Both upper housings of the crusher are put on by crane, each hanging from one lifting point on either side. Design one lifting point that serves for all four.

The heavier housing, with its crushing aprons inside, is estimated at 6 t, so count on 30 kN straight up at each point. A spreader beam keeps the slings upright.

The lifting point is welded to a pad on the side wall. The pad's face is upright, 70 mm wide and 230 mm high; take its centre as the datum. Slings and rings up to 50 mm thick must go on by hand, without a shackle or a loose pin, and must not drop off when the crane lets them down by 50 mm. Their middle should pull no more than 80 mm out from the pad, to spare the wall. On the front housing, the top plate overhangs the wall above the pad: its underside is 697 mm above the pad's centre, and its edge 70 mm out from the pad's face. Behind the pad, the housing's joint flange reaches 83 mm out from the pad's face; its bend, 407 mm above the pad's centre, comes within 48 mm of the pad's upright centre line. The points stay on the machine outdoors for its whole life. Quantity: 400 a year.

A sling that pulls upward needs something to pull against from below, so the hook's mouth opens downward. The sling goes in from underneath and bears on the top of the throat. The bill reaches 80 mm down from there, so a sling that is let down by 50 mm stays in.

The mouth is 60 mm wide for slings of 50 mm. Its upper corners have 28 mm radii, which make it nearly a half circle and centre the sling 72 mm from the pad.

I cut the hook from 25 mm S355. The arm over the throat is 46 mm high and deepens toward the back. The highest stress is half-way round the inner radius. The slanting section there is 71 mm deep, and the load passes 47 mm from its middle: 30,000 x 47 / (25 x 71² / 6) = 67 MPa. The sharp bend raises this 1.64 times at the inside, to 110 MPa. The throat's rounded edges narrow the section there and add 4 MPa, and the pull adds 30,000 x sin 45° / (25 x 71) = 12 MPa. Together they make 126 MPa, little more than a third of the 345 MPa at which 25 mm S355 yields.

The back is 216 mm long, which spreads the load along the pad and leaves 7 mm at each end for the weld. A flat outline suits laser cutting, and 400 a year need no forging die.

A loaded sling folds round the throat's edges, and its legs close over the arm's top edges. Left square by the laser, these could cut it. A rounding cutter therefore takes the edges of both faces to a 5 mm radius, except along the pad, before the hook is welded on. Rope and fabric slings still need an edge guard in the throat; a steel ring doesn't.

On the front housing, an upright 50 mm sling would run 23 mm into the edge of the top plate, which could cut it too. Even 80 mm out from the pad, the most allowed, it would run 15 mm in, so the hook alone can't clear the plate. I ask the top plate's designer to cut the overhang back to the wall, from 75 mm in front of the hook's middle to the overhang's rear end. The plate should end 12 mm short of the wall's outer face there, as it does farther back, to leave a ledge for the weld.

The joint flange is in the way as well. The sling's rear leg lies beside the 25 mm hook and reaches 12.5 + 50 = 62.5 mm behind its middle, 14.5 mm into the flange's bend. I ask the designer of the front housing's joint flange to cut it back to 40 mm from the wall, from 350 to 500 mm above the pad's centre. That leaves 22 mm between it and the sling, and no joint bolt sits there. The model shows only the hook. Both cuts must be made before the front housing is lifted by it.

The model, in CadQuery:

```python
"""Lifting hook. x points out from the pad and y up; the pad's centre is at (0, 0, HOOK_T / 2)."""

import cadquery as cq

HOOK_T = 25
HOOK_H = 216
HOOK_OUT = 132
HOOK_BACK, HOOK_MOUTH, HOOK_THROAT, HOOK_TIP = 42, 60, 62, -18
EDGE_R = 5  # spares the slings that fold round the hook's edges

half, bill, r = HOOK_H / 2, HOOK_BACK + HOOK_MOUTH, HOOK_MOUTH / 2 - 2

# rounded corners (u, v, radius)
corners = [
    (HOOK_BACK, -half, 8),
    (HOOK_BACK, HOOK_THROAT, r),
    (bill, HOOK_THROAT, r),
    (bill, HOOK_TIP, 6),
    (HOOK_OUT, HOOK_TIP, 6),
    (HOOK_OUT, half, 14),
]

result = (
    cq.Workplane("XY")
    .polyline([(0, -half)] + [(u, v) for u, v, _ in corners] + [(0, half)])
    .close()
    .extrude(HOOK_T)
)

for u, v, radius in corners:
    result = result.edges(
        cq.selectors.NearestToPointSelector((u, v, HOOK_T / 2))
    ).fillet(radius)

# the edges of both faces, except along the pad
result = result.faces("|Z").edges("not <X").fillet(EDGE_R)
```
